A loader's lamp head is made in two halves that meet in the middle; this is the right one, one a year. Datum: top of the steel platform it stands on, at the seam; x to the rear, y to the right, z up, in mm.

From below come two M6 screws at (−14, 80) and (50, 80), reaching 12 up, and the leads, in a grommet 28 across at (−10, 50).

The lamp looks forward on an axis at y 222, z 165. It is 88 across and 36 deep, weighs 0.26 kg, and has M4 ears 52 above and below. A clear window with a metal rim will cover it, to your outline.

Between the halves sits a camera, 40 across, on the seam at z 205, its front edge near x −45. A collar, 48 across, lies 30 to 40 behind that and must be held. Expect rain, dust and jolts of 10 g.

Lamp pod, hollow neck, lead ways and half a camera seat in one piece would need a costly mould. For a single shell I print it in PA12 powder and paint it. It's open at the seam and at the front, so loose powder comes out. The neck is hollow right into its front and up round the camera's seat, with walls of about 5 to 12 mm. Left solid, it would be up to 63 mm thick in front and nearly as thick behind the camera; such lumps hold heat, sink and warp. Only the neck's floor and the pod's rim are thicker, 16 to about 20 mm, since they hold inserts.

The pod is a six-sided funnel, 95 mm deep before it tapers, with walls of about 5 mm at the back. The lamp sits on a 12 mm thick seat 45 mm behind the front, which leaves 9 mm to the window. At 10 g it pulls with only 26 N.

Screws would wear threads in nylon, so they go into melted-in metal inserts. The holes are 5.6 mm for M4 and 8 mm for M6, as common inserts want; a 7 mm hole would leave an M6 insert a wall of only 0.5 mm. If the insert maker gives another size, take that. The neck's floor is 16 mm thick to hold the 12 mm inserts.

Half a groove, 48.4 mm across, takes the camera's collar. Once both halves are screwed down the camera can't slip out, and needs no screws of its own. But with 0.2 mm of play all round it could still turn and tilt its picture, and rain and dust could get in at the seam and round the window. So at assembly the collar, the seam and the window's edge are bedded in neutral silicone, and the camera is held level until it cures. The lead hole is 30 mm, to clear the grommet.

The model, in build123d:

```python
"""Right lamp shell. Half of the neck with one lamp's pod; it is open at the seam and behind the lens."""

import math
from collections import namedtuple
from build123d import *

Round = namedtuple("Round", "x y r")


def polar(radius, angle, centre=(0, 0)):
    return (centre[0] + radius * math.cos(math.radians(angle)), centre[1] + radius * math.sin(math.radians(angle)))


def heading(a, b):
    return math.degrees(math.atan2(b[1] - a[1], b[0] - a[0]))


def carried(point, origin, angle=0):
    """A point given in axes that stand at origin and are turned by angle, in the axes outside them."""
    return polar(math.hypot(*point), heading((0, 0), point) + angle, origin)


def corners(x, y, centre=(0, 0)):
    return [(centre[0] + a * x, centre[1] + b * y) for a in (-1, 1) for b in (-1, 1)]


HEAD_SCREWS, HEAD_LEAD, POD_X, POD_DEPTH, SHELL = corners(32, 80, (18, 0)), (-10, 50), -45, 95, 5
POD = [(62, 205), (165, 84), (240, 76), (332, 110), (324, 215), (240, 255)]  # (y, z) from the platform
POD_CENTRE = (222, 165)
BEZEL_W = 16
LAMP_SEAT = 45
LAMP_EARS = [(0, -52), (0, 52)]
SENSOR_Z, SENSOR_D = 205, 40


def contour(*nodes):
    """A face through corners (x, y), rounded corners (x, y, radius) and circles, Round(x, y, r), that its sides touch."""
    if sum(a[0] * b[1] - b[0] * a[1] for a, b in zip(nodes, nodes[1:] + nodes[:1])) < -1e-6:
        nodes = nodes[::-1]
    sides = []
    for a, b in zip(nodes, nodes[1:] + nodes[:1]):
        ra, rb = (n.r if isinstance(n, Round) else 0 for n in (a, b))
        out = heading(a, b) - math.degrees(math.acos((ra - rb) / math.dist(a[:2], b[:2])))
        sides.append([Vector(polar(ra, out, a)), Vector(polar(rb, out, b))])
    ways = [(b - a).normalized() for a, b in sides]
    for k, node in enumerate(nodes):
        if len(node) == 3 and not isinstance(node, Round):
            back = node[2] * math.tan(math.radians(ways[k - 1].get_angle(ways[k]) / 2))
            sides[k - 1][1] -= ways[k - 1] * back
            sides[k][0] += ways[k] * back
    edges = []
    for k, (a, b) in enumerate(sides):
        if (a - sides[k - 1][1]).length > 1e-6:
            edges.append(Edge.make_tangent_arc(sides[k - 1][1], ways[k - 1], a))
        if (b - a).length > 1e-6:
            edges.append(Edge.make_line(a, b))
    return Face(Wire(edges))


def beside(path, distance):
    """The path moved to its left."""
    ways = [heading(a, b) for a, b in zip(path, path[1:])]
    turns = [0] + [(b - a + 180) % 360 - 180 for a, b in zip(ways, ways[1:])] + [0]
    return [polar(distance / math.cos(math.radians(turn / 2)), way + turn / 2 + 90, p) for p, way, turn in zip(path, ways[:1] + ways, turns)]


def inset(loop, distance):
    return beside([loop[-1], *loop, loop[0]], distance)[1:-1]


def rod(diameter, low, high, centre=(0, 0)):
    return Solid.make_cylinder(diameter / 2, high - low, Plane((*centre, low)))


def cut(tool, places=(Location(),)):
    add([place * one for place in places for one in (tool if isinstance(tool, list) else [tool])], mode=Mode.SUBTRACT)


def on(points, z=0, flip=False):
    return [Pos(x, y, z) * Rot(180 * flip, 0, 0) for x, y in points]


def facing(origin, way, x_dir=None):
    return Location(Plane(origin=origin, x_dir=x_dir, z_dir=way))


def cross_section(points, x):
    return Plane.YZ.offset(x) * contour(*points)


def shrunk(points, share, towards):
    return [(towards[0] + (y - towards[0]) * share, towards[1] + (z - towards[1]) * share) for y, z in points]


NECK, NECK_X, NECK_L, NECK_FLOOR = [(0, 0), (108, 0), (170, 90), (70, 205), (38, 238), (0, 238)], POD_X + 8, 115, 16
SNOUT = [(0, -76, 100), (85, -95, 150), (175, -52, 50)]  # level, tip and half width of the neck's faceted front
SNOUT_ROOM = [(6, -71, 100), (85, -89, 150), (170, -48, 55)]  # the same for the hollow in it
CAMERA_SEAT = [(0, 175), (13, 175), (30, 192), (30, 218), (13, 235), (0, 235)]  # (y, z); it hangs from the neck's roof
SEAT_T = 12
BEZEL_SCREWS, LAMP_SCREWS = inset(POD, BEZEL_W / 2)[::2], [carried(ear, POD_CENTRE) for ear in LAMP_EARS]


def on_pod(y, z, x=POD_X):
    return facing((x, y, z), (-1, 0, 0), (0, -1, 0))


back, room, behind = POD_X + POD_DEPTH, inset(POD, SHELL), POD_X + LAMP_SEAT + SEAT_T
with BuildPart() as p:
    loft([cross_section(POD, POD_X), cross_section(POD, back), cross_section(shrunk(POD, 0.55, POD_CENTRE), back + 60)], ruled=True)
    extrude(cross_section(NECK, NECK_X), NECK_L)
    loft([Plane.XY.offset(z) * contour((tip, 0), (0, 0), (0, half), (NECK_X, half), (tip + 6, 0.3 * half)) for z, tip, half in SNOUT], ruled=True)
    extrude(cross_section(inset(POD, BEZEL_W), POD_X), LAMP_SEAT, mode=Mode.SUBTRACT)
    loft([cross_section(room, behind), cross_section(room, back - 2), cross_section(shrunk(room, 0.55, POD_CENTRE), back + 60 - SHELL)], ruled=True, mode=Mode.SUBTRACT)
    extrude(cross_section([(0, NECK_FLOOR), (110, NECK_FLOOR), (159, 84), (61, 205), (35, 233), (0, 233)], NECK_X + SHELL), NECK_L - 2 * SHELL, mode=Mode.SUBTRACT)
    loft([Plane.XY.offset(z) * contour((tip, -1), (NECK_X + 7, -1), (NECK_X + 7, half), (tip + 6, 0.3 * half)) for z, tip, half in SNOUT_ROOM], ruled=True, mode=Mode.SUBTRACT)
    extrude(cross_section(CAMERA_SEAT, NECK_X + 2), 35)  # from within the front wall to 5 behind the collar's groove
    extrude(cross_section([(70, 130), (130, 90), (180, 115), (110, 185)], behind), 34, mode=Mode.SUBTRACT)
    cut(rod(5.6, -SEAT_T, 0), [on_pod(*at) for at in BEZEL_SCREWS] + [on_pod(*at, POD_X + LAMP_SEAT) for at in LAMP_SCREWS])
    cut(rod(16, -SEAT_T, 0), [on_pod(*POD_CENTRE, POD_X + LAMP_SEAT)])
    cut([rod(SENSOR_D + 0.4, -40, 20), rod(SENSOR_D + 8.4, -40, -29.6), rod(16, -80, 0)], [on_pod(0, SENSOR_Z)])  # silicone fills the play round the collar
    cut(rod(30, 0, NECK_FLOOR, HEAD_LEAD))
    cut(rod(8, 0, NECK_FLOOR), on([at for at in HEAD_SCREWS if at[1] > 0]))

result = p.part
```
